- Innermost shaft of a robot's wrist. It takes torque from a spur wheel at the back to a bevel pinion at the wrist's centre.
- Datum: the wrist's centre, with distances measured backward along the shaft.
- Bevel pinion: bore 16 mm, from 20 to 39 mm, pushed back by its tooth load on a 1 mm shim.
- Needle bearing: bore 17 mm, from 40 to 53 mm.
- Ball bearing 6003: bore 17 mm, from 318 to 328 mm.
- Spur wheel: bore 16 mm, from 328 to 364 mm; its hub bears on the ball bearing.
- Both gears take 5 × 5 keys, 16 mm long.
- Between the bearings it runs inside a tube of 26 mm bore, and is put in from behind.
- 48 N m at peak, reversing, about 2,200 rpm, in oil. 30 a year.

I start from 20 mm bright bar of 42CrMo4. The 265 mm between the bearings stays as drawn, 3 mm clear of the tube all round, and only the ends are turned, keyed and ground.

The bar's own diameter makes both shoulders: each 17 mm seat leaves a 1.5 mm step. In front, the bevel's thrust goes through shim and needle ring into that step. At the back, the wheel's hub holds the ball bearing against the other. Both gear seats are 16.02 mm, for a press fit.

The long middle twists about 0.6° at 48 N m; at 16 mm it would be 1.4°.

The weak places are the keyed 16 mm ends. A plain circle would see 60 MPa in shear. The 3 mm deep keyway leaves a 13 mm circle, which alone would see 111 MPa. The truth lies between, but the keyway's corners raise it locally, so these ends need a fatigue test before the peak torque is released.

CAD program (CadQuery, mm):

```python
"""Turn shaft, along z. The origin is the wrist's centre and z points forward, so the brief's distances are negative here."""

import cadquery as cq

GEAR_FIT = 0.02
BEARING_FIT = 0.01

KEY_W, KEY_LENGTH, KEY_SHAFT_DEPTH = 5, 16, 3  # DIN 6885 A
SHIM_T = 1
PINION_BORE, PINION_BACK = 16, 39  # back: from the apex to the hub's end
TURN_SEAT = PINION_BACK + SHIM_T
TURN_STUB = 20

BAND_X = -368
WHEEL_W = 14
WHEEL_Z, WHEEL_BORE = 4, 16  # z from BAND_X; this shaft's wheel is number 6
INNER_BEARING = (17, 35, 10)
INNER_BEARING_X = -328
NEEDLE_BEARING = (17, 30, 13)  # NA 4903, C3: bore, outside and width
NEEDLE_X = -TURN_SEAT - NEEDLE_BEARING[2]
TURN_SHAFT_D = 20
TURN_SHAFT_X = (BAND_X + WHEEL_Z, -TURN_STUB)
# each key's shaft diameter, and where its middle lies
TURN_SHAFT_KEYS = [
    (WHEEL_BORE, TURN_SHAFT_X[0] + WHEEL_W),
    (PINION_BORE, -(PINION_BACK - 1 - KEY_LENGTH / 2)),
]

edge = 0.4
wheel_r = (WHEEL_BORE + GEAR_FIT) / 2
inner_r = (INNER_BEARING[0] + BEARING_FIT) / 2
shaft_r = TURN_SHAFT_D / 2
needle_r = (NEEDLE_BEARING[0] + BEARING_FIT) / 2
pinion_r = (PINION_BORE + GEAR_FIT) / 2
inner_end = INNER_BEARING_X + INNER_BEARING[2]

# outer corners are chamfered, and a low step is a lead-in cone
profile = [
    (0, TURN_SHAFT_X[0]),
    (wheel_r - edge, TURN_SHAFT_X[0]),
    (wheel_r, TURN_SHAFT_X[0] + edge),
    (wheel_r, INNER_BEARING_X),
    (inner_r, INNER_BEARING_X + 2 * (inner_r - wheel_r)),
    (inner_r, inner_end),
    (shaft_r - edge, inner_end),
    (shaft_r, inner_end + edge),
    (shaft_r, NEEDLE_X - edge),
    (shaft_r - edge, NEEDLE_X),
    (needle_r, NEEDLE_X),
    (needle_r, -TURN_SEAT - 2 * (needle_r - pinion_r)),
    (pinion_r, -TURN_SEAT),
    (pinion_r, TURN_SHAFT_X[1] - edge),
    (pinion_r - edge, TURN_SHAFT_X[1]),
    (0, TURN_SHAFT_X[1]),
]

result = cq.Workplane("XZ").polyline(profile).close().revolve(360, (0, 0, 0), (0, 1, 0))

for d, z in TURN_SHAFT_KEYS:
    key_floor = d / 2 - KEY_SHAFT_DEPTH
    keyway = (
        cq.Workplane("YZ", origin=(key_floor, 0, z))
        .slot2D(KEY_LENGTH, KEY_W, 90)
        .extrude(d - key_floor)
    )
    result = result.cut(keyway)
```
